Each road wheel of a small tracked robot hangs on its own sprung crank, which this part forms. Take the pivot as datum, with angles from the rearward horizontal at normal ride.

- Pivot: a bush with a 10 mm seat, 0.04 mm oversize, is pressed in from the outer face; its 12 mm shoulder rests there.
- Wheel axle: an M4 screw 30 mm from the pivot, 40° below, clamped through a spacer on the outer face.
- Spring post: an M3 screw 22 mm from the pivot, 80° above.
- Motion: 2° down, 23° up.
- Load at full lift: 38 N upward at the wheel, 23.5 mm outboard of the outer face, balanced by a 51 N spring.
- Indoor floors, dust, rough handling.
- 4,000 a year, with little money for tooling.

The wheel hangs to one side, so the load twists the crank as well as bending it. I make it flat, from 4 mm 5052, cut by laser. The 38 N acts 25.5 mm from mid-thickness and twists it by 0.97 N m, about 19 MPa of shear just inside the axle's seat, where it is about 12 mm wide. Strength would allow thinner sheet, but at 2 mm it would twist about seven times as far and let the wheel lean.

The thickness also gives the bush a seat. That hole is reamed to 10 mm after cutting, since a laser edge is too rough for a press fit, and has a 0.3 mm lead-in. A boss of 9 mm radius leaves 4 mm of metal round it. The outline tapers to 6 mm radius at the axle and 4.5 mm at the spring, where the bending dies away. A 5 mm fillet eases the crook between the two limbs. It has the same radius as the bush's hole, so the program picks the edges for the lead-in by their length, the hole's full circumference. Picked by radius, they would take in the fillet, and a 0.3 mm bevel would run on round the outline on both faces. The laser doesn't cut that and nothing needs it: the outline is only deburred. The screw holes are close, 4.2 and 3.2 mm.

CAD program (build123d, mm):

```python
"""Swing arm. A bell crank about the origin: the wheel trails below, the spring pulls on the lever above"""

import math
from build123d import *

M3_CLOSE, M4_CLOSE = 3.2, 4.2  # close clearance holes
LEAD_IN = 0.3
ARM_L, ARM_DROOP, ARM_T = 30, 40, 4
LEVER_L, LEVER_ANGLE = 22, 80
BOSS_R, AXLE_EYE_R, LEVER_EYE_R = 9, 6, 4.5
BUSH_D = 10


def polar(radius, angle, about=(0, 0)):
    return about[0] + radius * math.cos(math.radians(angle)), about[1] + radius * math.sin(math.radians(angle))


AXLE_AT, LEVER_AT = polar(ARM_L, -ARM_DROOP), polar(LEVER_L, LEVER_ANGLE)

with BuildPart() as arm:
    with BuildSketch() as outline:
        for length, angle, eye in ((ARM_L, -ARM_DROOP, AXLE_EYE_R), (LEVER_L, LEVER_ANGLE, LEVER_EYE_R)):
            tip, flank = polar(length, angle), math.degrees(math.acos((BOSS_R - eye) / length))
            Polygon(polar(BOSS_R, angle - flank), polar(eye, angle - flank, tip), polar(eye, angle + flank, tip), polar(BOSS_R, angle + flank), align=None)
            with Locations(tip):
                Circle(eye)
        Circle(BOSS_R)
        fillet(outline.vertices().sort_by_distance((*polar(BOSS_R, (LEVER_ANGLE - ARM_DROOP) / 2), 0))[0], 5)
        Circle(BUSH_D / 2, mode=Mode.SUBTRACT)
        with Locations(AXLE_AT):
            Circle(M4_CLOSE / 2, mode=Mode.SUBTRACT)
        with Locations(LEVER_AT):
            Circle(M3_CLOSE / 2, mode=Mode.SUBTRACT)
    extrude(amount=ARM_T)
    # The bush's hole is picked by its circumference, since the crook's fillet has the same radius
    chamfer([e for e in arm.edges().filter_by(GeomType.CIRCLE) if abs(e.length - math.pi * BUSH_D) < 0.01], LEAD_IN)

result = arm.part
```
